The right half of a delivery robot's white body covers a metal frame between heights 305 and 1,005 mm. From the middle of the plan (x right, y rear) it meets the left half at x 0 and the rear cover at y 142, and continues the oval of the door leaves: arcs of 290 mm radius to 26°, 170 to 78.5°, then 559 to the side. The leaves fill y < −154, heights 350 to 914. M4 threads are in a deck at height 915, at (162, −140) and (183, −40), and the deck is cut away from 7.5 mm outside each; M5 threads face rearward at x 192, y 132, heights 430, 650 and 830. Two M4 pins hang from a deck at 345, at (128, −175) and (40, −234). The light ring below ends at 303. The head's cap above begins at 1,006.6, 22 mm inside the oval. Cameras on the centre line need 81 × 17 mm at 934 and 76 × 20 at 963; a brow is screwed on at x 46, height 961. Our moulds have no slides. 1,500 a year.

A large, curved, visible cover at this volume is an injection moulding. PC-ABS takes knocks, and 3.5 mm of wall keeps the long side stiff. The sides are drawn in by about 12 mm at mid-height.

The mould opens sideways. The doorway, both camera openings and the brow's screw slot all run out to the centre seam, so each is an open notch and needs no slide. The lugs for the M4 and M5 screws have notches that open along the same line. The lugs are flat only under the screw heads and have draft elsewhere. In a sharp inside corner at the wall a knock can start a crack, so lugs and web have a radius of 0.6 mm at their roots; their long edges are round, so that it runs round them unbroken.

The shell hangs from the upper deck. Over 610 mm, warming by 20 K and 0.1% spread in shrinkage move its foot by about 1.2 mm, so the foot keeps 2 mm above the light ring. The lowest M5 lug, 485 mm down, moves by about 0.95 mm. A notch of 6.6 mm would leave the screw only 0.8 mm either way, so the notches of the M5 lugs are 7 mm wide, which leaves it 1 mm. Below the doorway a lug and a thin web ride on the two pins, about 2 mm under their deck. Their 4.5 mm holes cross the pull and are drilled afterwards.

The model, in build123d:

```python
"""Right shell."""

import math
from functools import cache
from build123d import *

HALF_LENGTH = 250
FRONT_ARC, CORNER_ARC = (290, 26), (170, 62)
FULL_ARC, WAIST_ARC = (170, 78.5), (90, 86)
SEAM_HEADING = 89  # the robot's base shares this oval and parts at y 0, where it needs 1 degree of draft
WALL, SEAM, DRAFT = 3, 0.25, 1
RIB_R = 0.6  # inside corners at the roots of lugs and web, where a knock could start a crack
UPPER_WINDOW = (80, 16)
LUG_W = 16
LUG_T = 3
LUG_FLAT = 6.5
LUG_SEAT, RIB_DRAFT = 9.5, 0.6  # the shells' lugs are flat only under the heads of their screws
BODY_Z = 305
SHOULDER_Z, HEAD_Z, SHOULDER_IN, SHELL_WALL = 990, 1006, 22, 3.5
SHELL_LIP = (1004, 19)  # height and inset where the shoulder turns in, about 2 mm under the head's cap
WAIST_LOW, WAIST_HIGH = (362, 425), (878, 932)
BROW_TIP = 961
UPPER_WINDOW_Z = 934
BROW_SCREW_X = 46
BROW_SEAT = -242
FLOOR_WAY = (76, 20)
FLOOR_WAY_Z = 963
COVER_EDGE = 142
TAB_NOTCH = 7  # leaves an M5 screw 1 mm either way; the lowest tab moves by 0.95
SHELL_LUGS, SHELL_TAB_Z = [(162, -140), (183, -40)], (430, 650, 830)  # the front lug is rooted behind the doorway's corner, clear of the leaf
SILL_PLAY = 2  # shells and rear cover hang from the top deck, this far over the light ring; each sill floats on two pins as far under the body deck
SILL_LUG, SILL_END, SILL_WEB = (128, -175), (40, -234), (1.6, 80)  # the pin near the seam lies under the leaf, and is set flush with the deck
DOOR_Z, BAY_PITCH, BAYS = 349, 283, 2
DOOR_EDGE, DOOR_SIDE_GAP, DOOR_GAP, DOOR_CORNER = 154, 2.5, 2, 20
HINGE_AT = (192, -124)
BODY_DECK_T = 4
BODY_DECK_Z = DOOR_Z - BODY_DECK_T
TOP_DECK_Z = DOOR_Z + BAYS * BAY_PITCH
POST = 20
POST_X = HINGE_AT[0]
POST_Y = (-85, 120)
BULKHEAD_T = 2
BULKHEAD_Y = POST_Y[1] + POST / 2
CLEAR = {3: 3.4, 4: 4.5, 5: 5.5, 6: 6.6, 8: 9}  # clearance holes
CUT = Mode.SUBTRACT


def sin(a):
    return math.sin(math.radians(a))


def cos(a):
    return math.cos(math.radians(a))


def tan(a):
    return math.tan(math.radians(a))


def facing(y, way):
    """The upright plane at y that looks along way; its sketches are drawn in x and z."""
    return Plane(origin=(0, y, 0), x_dir=(-way, 0, 0), z_dir=(0, way, 0))


def pad(plane, points, size, height, taper=0, radius=0, mode=Mode.ADD):
    """Round (size is a diameter) or rectangular bosses, pockets or holes, grown from a plane."""
    with BuildSketch(plane) as outline:
        with Locations(*points):
            if not isinstance(size, tuple):
                Circle(size / 2)
            elif radius >= min(size) / 2:
                SlotOverall(max(size), min(size), rotation=90 * (size[1] > size[0]))
            elif radius:
                RectangleRounded(*size, radius)
            else:
                Rectangle(*size)
    return extrude(outline.sketch, height, dir=plane.z_dir, taper=taper, mode=mode)


def bore(plane, points, size, depth, radius=0):
    """Holes or windows that run from a plane along its normal."""
    pad(plane, points, size, depth, radius=radius, mode=CUT)


def block(x, y, z, mode=Mode.ADD):
    """A box between two values on each axis."""
    with Locations((sum(x) / 2, sum(y) / 2, sum(z) / 2)):
        Box(abs(x[1] - x[0]), abs(y[1] - y[0]), abs(z[1] - z[0]), mode=mode)


def blend(part, radius, where=lambda middle: True):
    """Rounds the inside corners of the part that is being built, where its faces turn by 15 degrees or more."""
    normals = {}
    for face in part.faces():
        for edge in face.edges():
            if where(edge @ 0.5):
                normals.setdefault(edge, []).append(face.normal_at(edge @ 0.5))
    fillet([edge for edge, n in normals.items() if n[-1].cross(n[0]).dot(edge % 0.5) > sin(15)], radius)


def plan_arcs(waist=0):
    """The front right quarter of the plan: centre, radius and headings of each arc."""
    third = tuple(a + (b - a) * waist for a, b in zip(FULL_ARC, WAIST_ARC))
    x, y, start, arcs = 0, -HALF_LENGTH, 0, []
    for r, end in (FRONT_ARC, CORNER_ARC, third, (None, SEAM_HEADING)):
        r = r or -y / (cos(start) - cos(end))
        cx, cy = x - r * sin(start), y + r * cos(start)
        arcs.append((cx, cy, r, start, end))
        x, y, start = cx + r * sin(end), cy - r * cos(end), end
    return arcs


def plan_points(inset=0, waist=0):
    """Start, middle and end of every arc round the plan."""
    quarter = []
    for cx, cy, r, start, end in plan_arcs(waist):
        r -= inset
        end = math.degrees(math.acos(cy / r)) if end == SEAM_HEADING else end
        start = start or -end
        quarter.append([(cx + r * sin(a), cy - r * cos(a)) for a in (start, (start + end) / 2, end)])
    right = quarter + [[(x, -y) for x, y in arc[::-1]] for arc in quarter[:0:-1]]
    return right + [[(-x, -y) for x, y in arc] for arc in right]


def plan(z, inset=0, waist=0):
    return Wire([Edge.make_three_point_arc(*((x, y, z) for x, y in arc)) for arc in plan_points(inset, waist)])


def runs_of(profile, depth=0):
    """The straights and rounds of a profile, moved depth into the material, as rows of (height, inset)."""
    points = [Vector(z, inset) for z, inset, _ in profile]
    ways = [(b - a).normalized() for a, b in zip(points, points[1:])]
    normals = [Vector(-w.Y, w.X) for w in ways]
    at, runs = points[0] + normals[0] * depth, []
    for k in range(1, len(ways)):
        turn = math.degrees(math.asin(ways[k - 1].cross(ways[k]).Z))
        corner = points[k] + (normals[k - 1] + normals[k]).normalized() * (depth / cos(turn / 2))
        r = profile[k][2] and profile[k][2] - math.copysign(1, turn) * depth
        start = corner - ways[k - 1] * (r * tan(abs(turn) / 2))
        runs.append([at, start])
        if r:
            centre = start + normals[k - 1] * math.copysign(r, turn)
            runs.append([centre + (start - centre).rotate(Axis.Z, turn * i / 4) for i in range(5)])
        at = runs[-1][-1]
    runs.append([at, points[-1] + normals[-1] * depth])
    return [[(p.X, p.Y) for p in run] for run in runs]


def stack(*runs):
    """One solid through runs of sections: two sections are joined straight, more by a smooth loft."""
    faces = [Face(runs[0][0]), Face(runs[-1][-1])]
    for run in runs:
        plain = len(run) == 2 and abs(run[0].length - run[1].length) < 1e-6
        lofted = Solid.extrude(Face(run[0]), run[1].center() - run[0].center()) if plain else Solid.make_loft(run, ruled=len(run) == 2)
        faces += [f for f in lofted.faces() if len(f.edges()) == 4]
    return Solid(Shell(faces)).fix()


def oval_body(runs):
    return stack(*([plan(*row) for row in run] for run in runs))


@cache
def column(inset, z0=0, z1=1100):
    return Solid.extrude(Face(plan(z0, inset)), (0, 0, z1 - z0))


@cache
def body_form(depth):
    """The white body, depth under its surface; from the inside it runs out at the foot and the neck."""
    foot = runs_of([(BODY_Z - 2 * bool(depth), 2, 0), (BODY_Z + 14, 0, 0), (WAIST_LOW[0], 0, 0)], depth)
    top = runs_of([(WAIST_HIGH[1], 0, 0), (SHOULDER_Z, 0, 7), (*SHELL_LIP, 0), (SHELL_LIP[0] + 1, SHOULDER_IN + 12, 0)], depth)
    ease = [(k / 6, (1 - cos(30 * k)) / 2) for k in range(7)]
    into = [(WAIST_LOW[0] + (WAIST_LOW[1] - WAIST_LOW[0]) * t, depth, w) for t, w in ease]
    out = [(WAIST_HIGH[0] + (WAIST_HIGH[1] - WAIST_HIGH[0]) * t, depth, 1 - w) for t, w in ease]
    if depth:
        top[-1][-1] = (top[-1][-1][0], SHOULDER_IN + 10)
        top.append([top[-1][-1], (HEAD_Z + 5, SHOULDER_IN + 10)])
    else:
        foot[0][0] = (BODY_Z, 2)
    return oval_body([*foot, into, [into[-1], out[0]], out, *top])


def doorway(grow):
    """The outline of all four leaves, seen from the side."""
    with BuildSketch(Plane.YZ) as outline:
        with Locations((-DOOR_EDGE + DOOR_SIDE_GAP * (grow > 0) - 100, DOOR_Z + BAYS * BAY_PITCH / 2)):
            RectangleRounded(200, BAYS * BAY_PITCH + 2 * grow, DOOR_CORNER - 3 + grow)
    return outline.sketch


def lug_notch(plane, width):
    bore(Plane(origin=plane.from_local_coords((0, -LUG_T, 0)), x_dir=plane.z_dir, z_dir=plane.y_dir), [(-10, 0)], (20 + width, width), 2 * LUG_T, 5)


def ledge(plane, notch=0):
    """A lug along the plane's z, notched if a screw stands at its origin; flat there, and with draft from there to its tip and to the wall."""
    with BuildPart() as lug:
        # the long edges are round, so that the radius at the root runs round the lug unbroken
        pad(-plane.offset(-LUG_SEAT / 2), [(0, 0)], (LUG_W, LUG_T), LUG_FLAT - LUG_SEAT / 2, taper=DRAFT, radius=LUG_T / 2)
        pad(plane.offset(-LUG_SEAT / 2), [(0, 0)], (LUG_W, LUG_T), LUG_SEAT, radius=LUG_T / 2)
        pad(plane.offset(LUG_SEAT / 2), [(0, 0)], (LUG_W, LUG_T), 60, taper=-RIB_DRAFT, radius=LUG_T / 2)
        if notch:
            lug_notch(plane, notch)
    return lug.part


SILL_LUG_Z = BODY_DECK_Z - SILL_PLAY - LUG_T


def sill_web():
    """A level web behind the end of the sill, with draft from its tip to the wall."""
    (x, y), (t, length) = SILL_END, SILL_WEB
    plane = Plane(origin=(x, y, SILL_LUG_Z + LUG_T / 2), x_dir=(0, 1, 0), z_dir=(1, 0, 0))
    with BuildPart() as web:
        pad(plane.offset(-LUG_FLAT), [(-LUG_W / 2, 0)], (2 * LUG_W, t), length, taper=-RIB_DRAFT, radius=t / 2)
    return web.part


@cache
def shell_moulding():
    with BuildPart() as shell:
        add(body_form(0))
        add(body_form(SHELL_WALL), mode=CUT)
        add(pad(facing(BROW_SEAT, -1), [(0, BROW_TIP)], (2 * BROW_SCREW_X + 16, 12), 6, mode=Mode.PRIVATE) & column(WALL / 2))  # seat of the brow's screw
        block((-300, SEAM / 2), (-300, 300), (0, 1100), CUT)  # the halves meet in line with the leaves
        block((-300, 300), (COVER_EDGE, 300), (0, 1100), CUT)
        extrude(doorway(DOOR_GAP / 2), 300, both=True, mode=CUT)
        bore(facing(-230, -1), [(0, UPPER_WINDOW_Z)], (UPPER_WINDOW[0] + 1, UPPER_WINDOW[1] + 1), 30, 20)
        bore(facing(-230, -1), [(0, BROW_TIP)], (2 * BROW_SCREW_X + 4, 4), 30, 2)
        bore(facing(-230, -1), [(0, FLOOR_WAY_Z)], FLOOR_WAY, 30, 1.5)
        for (x, y), z, notch in ((SILL_LUG, SILL_LUG_Z, 0), *((at, TOP_DECK_Z, CLEAR[4]) for at in SHELL_LUGS)):
            add(ledge(Plane(origin=(x, y, z + LUG_T / 2), x_dir=(0, 1, 0), z_dir=(1, 0, 0)), notch) & body_form(WALL / 2))
        add(sill_web() & body_form(WALL / 2))
        for z in SHELL_TAB_Z:  # their notches are wide, for the shell's shrinkage
            add(ledge(Plane(origin=(POST_X, BULKHEAD_Y + BULKHEAD_T + LUG_T / 2, z), x_dir=(0, 0, 1), z_dir=(1, 0, 0)), TAB_NOTCH) & body_form(WALL / 2))
        blend(shell, RIB_R, lambda p: p.Z < WAIST_HIGH[1])  # the roots of lugs and web
    return shell.part


@cache
def make_right_shell():
    with BuildPart() as shell:
        add(shell_moulding())
        bore(Plane.XY.offset(SILL_LUG_Z), [SILL_LUG, SILL_END], CLEAR[4], LUG_T)
    return shell.part


result = make_right_shell()
```
